- Two code-reading cameras sit back to back on the axis of a robot's lift, one looking down through the floor plate and one up. Design what carries them.
- Datum: lift axis, z from the base plate's top.
- Cameras: 95 g each, clamped to each other by two M4 screws at x ±22, y 0. Each has a ring light 64 across, 45 high over its flange, and a lens 55 high.
- Floor window: 60 opening on the axis, glass up to z 4.
- Base plate threads: M5 at (±18, −54) and (±18, 60).
- A motor comes down with the lift beside them: its side reaches y −40, its end z 14. Its gearbox, 80 across at y −70, comes down to z 144.
- 1,000 a year.

The shape follows from the motor that comes down beside the cameras. I bend one strip of 3 mm aluminium, 60 wide, into a hat: two feet, two legs and a flat top at z 93.

The near leg's outer face is at y −38, 2 mm from the motor, and its inner face still clears the ring light by 3. The foot on that side runs under the motor; its screw heads reach z 8, against the motor's end at 14. The other leg stands a little further out.

At z 93 the upper ring light tops out at about 138, 6 mm below the gearbox. The lower lens ends at z 35, well above the glass.

The top needs only two 4.5 mm holes, because the same screws clamp both cameras to it. The hat is laser cut and bent feet first, and stays uncoated.

CAD program (build123d, mm):

```python
"""Camera bridge."""

from build123d import *

SIDES = (1, -1)
CLEAR = {3: 3.4, 4: 4.5, 5: 5.5, 6: 6.6, 8: 9, 10: 11}
FLOOR = 32
STROKE = 60
FOOT_Z = 58
FOOT_T = 20
FOOT_SEAT = (70, 2)
COLUMN_Z = FOOT_Z + FOOT_T - FOOT_SEAT[1]
RETAINER_H = 10.5
RETAINER_Z = COLUMN_Z + 0.5
RAM_L = 149
RAM_Z = RETAINER_Z + RETAINER_H + STROKE
SWITCH_X = 125
SWITCH_Y = -160
ALU_T = 3
SWITCH_FOOT_HOLES = [(a * 11, -24) for a in SIDES]
PLATFORM_Z = RAM_Z + RAM_L
LOOP_X = -85
LOOP_Y = 75
LOOP_R = 55
BRIDGE_YS = (-36.5, 42.5)
BRIDGE_Z = 125
BRIDGE_W = 60
BRIDGE_FEET = (-54, 60)
CAMERA_BOLT = 22


def spots(places):
    return [(round(p.position.X, 3), round(p.position.Y, 3)) for p in places]


FLIP = Rot(180, 0, 0)
LOOP_GUIDES = [Pos(LOOP_X - LOOP_R - 4, LOOP_Y, FLOOR) * Rot(0, 0, 180), Pos(LOOP_X + LOOP_R + 4, LOOP_Y, PLATFORM_Z) * FLIP]
GUIDE_HOLES = [(16, b * 9) for b in SIDES]
GUIDE_SCREWS = [spots(guide * Pos(p) for p in GUIDE_HOLES) for guide in LOOP_GUIDES]
BRACKET_SCREWS = [*((a * 18, y) for y in BRIDGE_FEET for a in SIDES), *((SWITCH_X + x, SWITCH_Y + y) for x, y in SWITCH_FOOT_HOLES), *GUIDE_SCREWS[0]]


def strip(points, thickness):
    """Section of a bent sheet along its middle line, with inside radii of one thickness."""
    points = [Vector(p) for p in points]
    normals = [Vector(0, 0, 1).cross((b - a).normalized()) for a, b in zip(points, points[1:])]
    mitres = [normals[0], *((m + n) / (1 + m.dot(n)) for m, n in zip(normals, normals[1:])), normals[-1]]
    left, right = ([p + m * a * thickness / 2 for p, m in zip(points, mitres)] for a in SIDES)
    with BuildSketch() as section:
        Polygon(*right, *left[::-1], align=None)
        for k in range(1, len(points) - 1):
            turns_left = normals[k - 1].cross(normals[k]).Z > 0
            fillet(section.vertices().sort_by_distance(left[k])[0], thickness * (1 if turns_left else 2))
            fillet(section.vertices().sort_by_distance(right[k])[0], thickness * (2 if turns_left else 1))
    return section.sketch


low, high, (near, far) = ALU_T / 2, BRIDGE_Z - FLOOR - ALU_T / 2, BRIDGE_YS
with BuildPart() as part:
    with BuildSketch(Plane.YZ):
        add(strip([(BRIDGE_FEET[1] + 9, low), (far, low), (far, high), (near, high), (near, low), (BRIDGE_FEET[0] - 9, low)], ALU_T))
    extrude(amount=BRIDGE_W / 2, both=True)
    with Locations(*BRACKET_SCREWS[:4]):
        Hole(CLEAR[5] / 2)
    with Locations(*((a * CAMERA_BOLT, 0) for a in SIDES)):
        Hole(CLEAR[4] / 2)

result = part.part
```
